Carries a thermometer's pointer and is turned by a bimetal coil far down the probe. Heights are from the floor of the socket at the probe's tip.

- Socket: 1.6 mm wide, 2.5 mm deep. In use the shaft hangs on the coil, its foot 0.4 mm clear of the floor.
- Sleeve joining it to the coil: 1.25 mm bore, from 11.8 to 14.3 mm.
- Guide: 1.35 mm hole, bearing from 41.3 to 43.4 mm.
- Dial: 1.8 mm hole, top face at 44.1 mm.
- Pointer hub: 0.6 mm bore, 1.0 mm long, lower end at 45.6 mm. It is pressed on from above with 50 to 85 N, must stop at its height and must not slip.
- Up to 427 °C at the foot and 250 °C at the hub. Used outdoors; the head is vented, so damp air gets in and can condense when cold.
- 100,000 a year.

Pressing the hub on is the load that sizes this piece. The foot lands on the socket's floor and the shaft becomes a column 43.4 mm long up to the guide's top. At 1.2 mm diameter it buckles at π² × 193,000 × 0.102 / 43.4² = 103 N, above the 85 N. At 1.0 mm it would buckle at 50 N. A dry, tight hub could take an estimated 110 N, so the press needs a force limit.

Hard-drawn stainless 304 wire is straight, springs back if it bows, and welds to the sleeve. At 1.2 mm it has 0.15 mm of play in the guide and slips through the sleeve.

It is cut to length and a pin is turned on one end: 0.61 mm across for 0.01 mm of interference, 1.0 mm long like the hub, tapering to 0.45 mm over the last 0.3 mm as a lead-in. The shoulder, 45.2 mm from the foot, stops the hub at its height.

CAD program (FreeCAD, mm):

```python
"""Shaft. Z = 0 is its foot, which hangs 0.4 mm above the socket's floor in use.

POST_Z (the socket's floor), SHAFT_Z and POINTER_Z count from the rim of the thermometer's head, 38.5 mm above that floor.
"""

import FreeCAD as App
import Part
from FreeCAD import Vector

STEM_REACH = 40.5
PLUG_HEAD = 1
PLUG_NOSE = 1
POST_Z = PLUG_HEAD + PLUG_NOSE - STEM_REACH
POINTER_Z = 7.4
HUB_BORE = 0.6
STAKE_H = 0.3
SHAFT_D = 1.2  # stays straight while the hub is pressed on
PIN_D, PIN_L, PIN_TIP, PIN_LEAD = HUB_BORE + 0.01, 1, 0.45, 0.3  # the hub is pressed on from above, down to the shoulder
END_GAP = 0.4  # the foot hangs clear, and lands in the plug while the hub is pressed on
SHAFT_Z = POST_Z + END_GAP
SHAFT_L = POINTER_Z - STAKE_H - SHAFT_Z  # up to the shoulder

shaft = Part.makeCylinder(SHAFT_D / 2, SHAFT_L)
pin = Part.makeCylinder(PIN_D / 2, PIN_L - PIN_LEAD, Vector(0, 0, SHAFT_L))
lead = Part.makeCone(PIN_D / 2, PIN_TIP / 2, PIN_LEAD, Vector(0, 0, SHAFT_L + PIN_L - PIN_LEAD))

result = shaft.fuse(pin).fuse(lead)
Part.show(result)
```
